Padded straps and cuffs hold a measuring linkage on its wearer. At six places on each suit a rigid foot is screwed to the fabric, and something on the wearer's side has to take the screws. That is this part.

- Two M3 x 10 screws, 22 mm apart, come through the foot. Measured from the foot's outer face, foot and fabric together are 7 mm thick.
- Metal spacers of 5 mm outside diameter stand in the fabric's holes and carry the clamping force.
- The narrowest fabric is 32 mm wide.
- Pull from the band: up to 115 N, shared by both screws.
- It lies against a clothed arm or shoulder, so nothing may dig in.
- Nobody can hold a nut there during assembly.
- 60 a year.

With no access for a spanner, the threads belong in the part itself: a plate with two tapped M3 holes, 22 mm apart.

A 10 mm screw has 3 mm left after foot and fabric. In 3.04 mm sheet it ends just inside the far face, with about six turns of thread. Only 0.04 mm is left there, and a 10 mm screw may be 0.29 mm too long: its tip then stands out by 0.25 mm toward the wearer. So a finger is run over each plate after assembly, and a screw whose tip can be felt comes out again and is filed shorter. The load is small, under 60 N a screw, so 5052 aluminium is ample and doesn't rust on damp clothing.

The outline is 32 x 12 mm. That is as long as the narrowest fabric is wide, and it leaves 4.5 mm of metal beside each hole and 3.5 mm at the ends, with full support under the 5 mm spacers. The corners have a radius of 4 mm, because they press into padding.

The plates are cut by laser, drilled and tapped in a jig, then tumbled to take the edges off.

The model, in CadQuery:

```python
"""Clamp plate. Tapped backing plate under a pad or cuff"""

import cadquery as cq

CLAMP_PLATE = (32, 12)
CLAMP_PITCH = 22
SHEET_T = 3.04

result = (
    cq.Workplane("XY")
    .rect(*CLAMP_PLATE)
    .extrude(SHEET_T)
    .edges("|Z")
    .fillet(4)
    .faces(">Z")
    .workplane(origin=(0, 0, SHEET_T))
    .rarray(CLAMP_PITCH, 1, 2, 1)
    .hole(3)
)
```
